Please design the body of a robotic mower's drive wheel. Distances run outward from its inner face, which looks at the chassis.

A TPE tyre 30 wide is moulded round it, on a radius of 97.5. A metal driver fills its centre: a hexagon 17 across flats at 21, widening inward by 1° a side, with a flange 26 across against the inner face. A washer 24 across presses on the hub at 21. The gear housing's boss ends 3 mm inboard.

Outside sits a round cap, 190 across, its rim at 28. It has four hooks at 90°, 12 wide and about 1.6 thick, whose outer faces lie on radius 90. They grip behind a ledge from 16 to 19, with barbs 0.8 high, and must be freed from the inner side.

The wheel takes 200 N at a kerb and 6 N m of torque. Mud and hosing are daily life. We need 40,000 a year.

The tyre has to bond to the wheel, which TPE does well on polypropylene. Glass fibre, PP-GF30, adds the stiffness that the rim and hub need. Six newton metres on a 21 mm long hexagon press with about 8 MPa.

A 3 mm web closes the inner face but for four pockets, so grass from the chassis side does not fill the wheel. Twelve ribs, 1.7 thick, run out from the hub to the rim and carry the kerb load; a ring at radius 52 ties them together. They end at 19 and leave the room above to the cap.

The hooks' ledges are formed without slides. A pocket goes in from the inner face up to each ledge, and a slot goes through the ledge from there. The same four pockets let a tool reach the barbs. The hooks sit midway between ribs.

The mould parts in the middle of the rim, where the tyre covers line and gate.

The model, in FreeCAD:

```python
"""Wheel. Z runs outward along the axle from the mower's middle, so the inner face, from which the brief measures, lies at 160."""

import math
import FreeCAD as App
import Part
from FreeCAD import Vector

DRAFT = 1
ORIGIN, X_AXIS, Z_AXIS = Vector(0, 0, 0), Vector(1, 0, 0), Vector(0, 0, 1)


def lean(height, angle=DRAFT):
    return abs(height) * math.tan(math.radians(angle))


def round_pattern(radius, count, first=0):
    return [(radius * math.cos(a), radius * math.sin(a)) for a in (math.radians(first + 360 * k / count) for k in range(count))]


def outline(points, z=0, grow=0):
    """A closed outline through (x, y) or (x, y, corner radius), set out by grow."""
    points = [(*p, 0)[:3] for p in points]
    if sum(a[0] * b[1] - a[1] * b[0] for a, b in zip(points, points[1:] + points[:1])) < 0:
        points.reverse()
    corners = []
    for a, b, c in zip(points[-1:] + points, points, points[1:] + points[:1]):
        come = Vector(b[0] - a[0], b[1] - a[1], 0).normalize()
        go = Vector(c[0] - b[0], c[1] - b[1], 0).normalize()
        turn = math.atan2(come.cross(go).z, come.dot(go))
        out = Vector(come.y + go.y, -come.x - go.x, 0).normalize()
        tip = Vector(b[0], b[1], z) + out * (grow / math.cos(turn / 2))
        if b[2]:
            r = b[2] + grow
            run = r * abs(math.tan(turn / 2))
            corners.append((tip - come * run, tip - out * math.copysign(r / math.cos(turn / 2) - r, turn), tip + go * run))
        else:
            corners.append((tip,))
    edges = []
    for here, there in zip(corners, corners[1:] + corners[:1]):
        if len(here) > 1:
            edges.append(Part.Arc(*here).toShape())
        edges.append(Part.LineSegment(here[-1], there[0]).toShape())
    return Part.Wire(edges)


def rectangle(x0, x1, y0, y1, r=0):
    return [(x0, y0, r), (x1, y0, r), (x1, y1, r), (x0, y1, r)]


def symmetric(half):
    return [*half, *((p[0], -p[1], *p[2:]) for p in half[::-1] if p[1])]


def pad(points, z0, z1, angle=DRAFT):
    """A drafted pad or pocket that has its outline at the free end z1 and is wider at its root z0."""
    if not angle:
        return Part.Face(outline(points, z0)).extrude(Vector(0, 0, z1 - z0))
    return Part.makeLoft([outline(points, z0, lean(z1 - z0, angle)), outline(points, z1)], True, True)


def rib(a, b, z0, z1, width=1.6, angle=0.6):
    way = Vector(b[0] - a[0], b[1] - a[1], 0)
    body = pad(rectangle(0, way.Length, -width / 2, width / 2), z0, z1, angle)
    return body.transformed(App.Placement(Vector(*a, 0), App.Rotation(X_AXIS, way)).toMatrix())


def turned(profile):
    """A body of revolution about Z from (radius, height) or (radius, height, corner radius), its seam hidden in the first rib."""
    face = Part.Face(outline(profile))
    face.rotate(ORIGIN, X_AXIS, 90)
    face.rotate(ORIGIN, Z_AXIS, 15)
    return face.revolve(ORIGIN, Z_AXIS, 360)


TREAD_IN = 160
TREAD_OUT = 190
HUB_END = 181
WEB_THICK = 3
DRIVER_HEX = 17
DRIVER_DRAFT = 1
WHEEL_BOSS = 24.4
TYRE_IN = 97.5
TREAD_MID = (TREAD_IN + TREAD_OUT) / 2
CAP_FOOT = 188
CAP_R = 95
SNAP_R = 90
SNAP_WIDTH = 12
SNAP_THICK = 1.6
SNAPS = 4
CATCH = (176, 179)
POCKET_BLEND = 1.2


def driver_hexagon():
    return pad([(x, y, 1) for x, y in round_pattern(DRIVER_HEX / math.sqrt(3), 6, 30)], TREAD_IN, HUB_END, DRIVER_DRAFT)


def at_snaps(body):
    return [body.rotated(ORIGIN, Z_AXIS, 360 * k / SNAPS) for k in range(SNAPS)]


def make_wheel():
    """Closed toward the chassis, ribbed under the cap; the cap's hooks are freed through four pockets."""
    web, half, slot = TREAD_IN + WEB_THICK, SNAP_WIDTH / 2, SNAP_R - SNAP_THICK - 1.2

    def at_pad_root(edge):
        """Where a snap pad meets the web or the rim, below the pad's top."""
        c = edge.CenterOfMass
        along, across = max(abs(c.x), abs(c.y)), min(abs(c.x), abs(c.y))
        return (along > slot - 4 and across < half + 4 and web - 0.1 < c.z < CATCH[1] - 0.1
                and (c.z < web + 2 or math.hypot(c.x, c.y) > SNAP_R))

    wheel = turned([(0, TREAD_IN), (TYRE_IN - 0.2, TREAD_IN), (TYRE_IN, TREAD_MID), (TYRE_IN - 0.2, TREAD_OUT), (CAP_R + 0.35, TREAD_OUT), (CAP_R + 0.3, CAP_FOOT),
                    (CAP_R - 1.1, CAP_FOOT), (CAP_R - 1.5, web, WEB_THICK / 2), (WHEEL_BOSS / 2 + 0.4, web, WEB_THICK / 2), (WHEEL_BOSS / 2, HUB_END), (0, HUB_END)])
    wheel = wheel.fuse(at_snaps(pad(symmetric([(slot - 3, half + 3.5, POCKET_BLEND + 2.2), (CAP_R, half + 3.5)]), web - 1, CATCH[1])))
    wheel = wheel.makeFillet(POCKET_BLEND, [e for e in wheel.Edges if at_pad_root(e)])
    spoke = rib((8, 0), (CAP_R, 0), web - 1, CATCH[1], 1.7)
    wheel = wheel.fuse([spoke.rotated(ORIGIN, Z_AXIS, 30 * k + 15) for k in range(12)])
    wheel = wheel.fuse(turned([(51, web - 1), (51.3, CATCH[1] - 1), (52.7, CATCH[1] - 1), (53, web - 1)]))
    wheel = wheel.cut(at_snaps(pad(rectangle(slot - 0.8, CAP_R - 2, -half - 1.3, half + 1.3, POCKET_BLEND), TREAD_IN - 1, CATCH[0])))
    wheel = wheel.cut(at_snaps(pad(rectangle(slot, SNAP_R + 0.05, -half - 0.5, half + 0.5), CATCH[0] - 1, CATCH[1] + 1, 0)))
    wheel = wheel.cut(driver_hexagon())
    return wheel.removeSplitter()


result = make_wheel()
Part.show(result)
```
